A toothed sector turns the pull of a gauge's pressure tube into pointer motion. Datum: its arbor axis. Angles run anticlockwise from the line to the pinion, at rest, seen from the front.

- **Arbor:** 3.025 mm press seat.
- **Pinion:** 14 teeth, module 0.3, profile shift +0.3, 27.3 mm away, 3 mm long. Ratio 12:1.
- **Link screw:** M2, at 12.6 mm radius and 193°. It must shift ±2 mm along the radius and clamp there, to set the span.
- **Stop pillar:** 5 mm diameter, 9.5 mm away at 90.6°.

Full scale is 22.3° anticlockwise. The sector must stop itself on the pillar at 25.7° and at 5° below zero, with the teeth still in mesh. The link pulls with about 2 N at worst. No lubricant. 20,000 pieces a year.

It is flat and needs one thickness throughout, so I blank it from 1.6 mm brass C260. The bore is reamed to 3.0 mm and the teeth are hobbed on that bore, because runout there becomes a reading error twelve times over.

Twelve to one on 14 teeth means 168 on the full circle. Only 20 are kept: the swing from -5° to 25.7° uses about 14, and the rest keep the mesh safe at both ends. The profile shift is -0.3, to match the pinion at the given centres.

Two prongs, 3 mm wide, form a fork round the pillar. They stand at 120.5° and 40°, so one meets it at -5° and the other at 25.7°. No separate stops are needed.

The tail is 7 mm wide with a 2.1 mm slot, which leaves 2.45 mm each side for the screw's shoulder and nut to clamp on.

The model, in CadQuery:

```python
"""Sector."""

from math import acos, asin, atan2, cos, degrees, pi, radians, sin, tan
import cadquery as cq


def polar(radius, angle):
    return radius * cos(radians(angle)), radius * sin(radians(angle))


MODULE, SHIFT, BACKLASH = 0.3, 0.3, 0.03
PINION_TEETH, SECTOR_TEETH, FAN_TEETH, SPARE_TEETH = 14, 168, 20, 5
SECTOR_R = MODULE * (SECTOR_TEETH / 2 + 1 - SHIFT)
SECTOR_HUB_D = 9
TRAIN_ANGLE = -35
ARBOR_AT = cq.Vector(*polar(MODULE * (PINION_TEETH + SECTOR_TEETH) / 2, TRAIN_ANGLE))
PLATE_T = 1.6
SEAT_D = 3
TAIL_ANGLE, TAIL_W, SPAN_ARM, SPAN_TRAVEL, SPAN_SLOT = -22, 7, 12.6, 4, 2.1
PILLAR_AT = cq.Vector(17, -23.5)
PILLAR_D = 5
BACK_STOP, OVERLOAD_STOP, PRONG_W, PRONG_L = -5, 25.7, 3, 10
FORK = PILLAR_AT - ARBOR_AT
FORK_ANGLE, FORK_SPREAD = degrees(atan2(FORK.y, FORK.x)), degrees(asin((PILLAR_D + PRONG_W) / 2 / FORK.Length))
PRONG_ANGLES = (FORK_ANGLE + FORK_SPREAD - BACK_STOP, FORK_ANGLE - FORK_SPREAD - OVERLOAD_STOP)


def tooth_gap(teeth, shift):
    """One gap of a 20 degree involute gear, centred on +x."""
    pitch_r, pressure = MODULE * teeth / 2, radians(20)
    base, root, top = pitch_r * cos(pressure), pitch_r + MODULE * (shift - 1.25), pitch_r + MODULE * (shift + 1.05)
    at_base = (pi / 2 - 2 * shift * tan(pressure) + BACKLASH / MODULE) / teeth - tan(pressure) + pressure
    flank = [polar(r, degrees(at_base + tan(acos(base / r)) - acos(base / r))) for r in (root, (root + top) / 2, top)]
    mirrored = [(x, -y) for x, y in flank]
    return (
        cq.Workplane("XY")
        .moveTo(root, 0)
        .lineTo(*flank[0])
        .threePointArc(flank[1], flank[2])
        .lineTo(top + MODULE, 0)
        .lineTo(*mirrored[2])
        .threePointArc(mirrored[1], mirrored[0])
        .close()
        .extrude(PLATE_T)
    )


def arm(length, angle, width):
    """Round-ended arm from the arbor; its outer end is rounded about a point at the given length, and reaches half a width further."""
    return (
        cq.Workplane("XY")
        .moveTo(*polar(length / 2, angle))
        .slot2D(length + width, width, angle)
        .extrude(PLATE_T)
    )


def sector_blank(radius=SECTOR_R):
    """Fan, hub, stop fork and slotted tail; at zero the pinion lies along +x."""
    pitch, tail = 360 / SECTOR_TEETH, TAIL_ANGLE - TRAIN_ANGLE + 180
    fan_middle = (SPARE_TEETH - FAN_TEETH / 2) * pitch
    blank = (
        cq.Workplane("XY")
        .moveTo(0, 0)
        .lineTo(*polar(radius, (SPARE_TEETH - FAN_TEETH) * pitch))
        .threePointArc(polar(radius, fan_middle), polar(radius, SPARE_TEETH * pitch))
        .close()
        .extrude(PLATE_T)
        .union(arm(2 * radius / 3, fan_middle, TAIL_W))
        .union(arm(SPAN_ARM + SPAN_TRAVEL / 2, tail, TAIL_W))
    )
    for angle in PRONG_ANGLES:
        blank = blank.union(arm(PRONG_L, angle - TRAIN_ANGLE + 180, PRONG_W))
    blank = blank.union(cq.Workplane("XY").circle(SECTOR_HUB_D / 2).extrude(PLATE_T))

    span_slot = (
        cq.Workplane("XY")
        .moveTo(*polar(SPAN_ARM, tail))
        .slot2D(SPAN_TRAVEL + SPAN_SLOT, SPAN_SLOT, tail)
        .extrude(PLATE_T)
    )
    seat = cq.Workplane("XY").circle(SEAT_D / 2).extrude(PLATE_T)
    return blank.cut(span_slot).cut(seat)


pitch, gap = 360 / SECTOR_TEETH, tooth_gap(SECTOR_TEETH, -SHIFT)
sector = sector_blank()
for i in range(FAN_TEETH + 1):
    sector = sector.cut(gap.rotate((0, 0, 0), (0, 0, 1), (SPARE_TEETH - i) * pitch))

result = sector
```
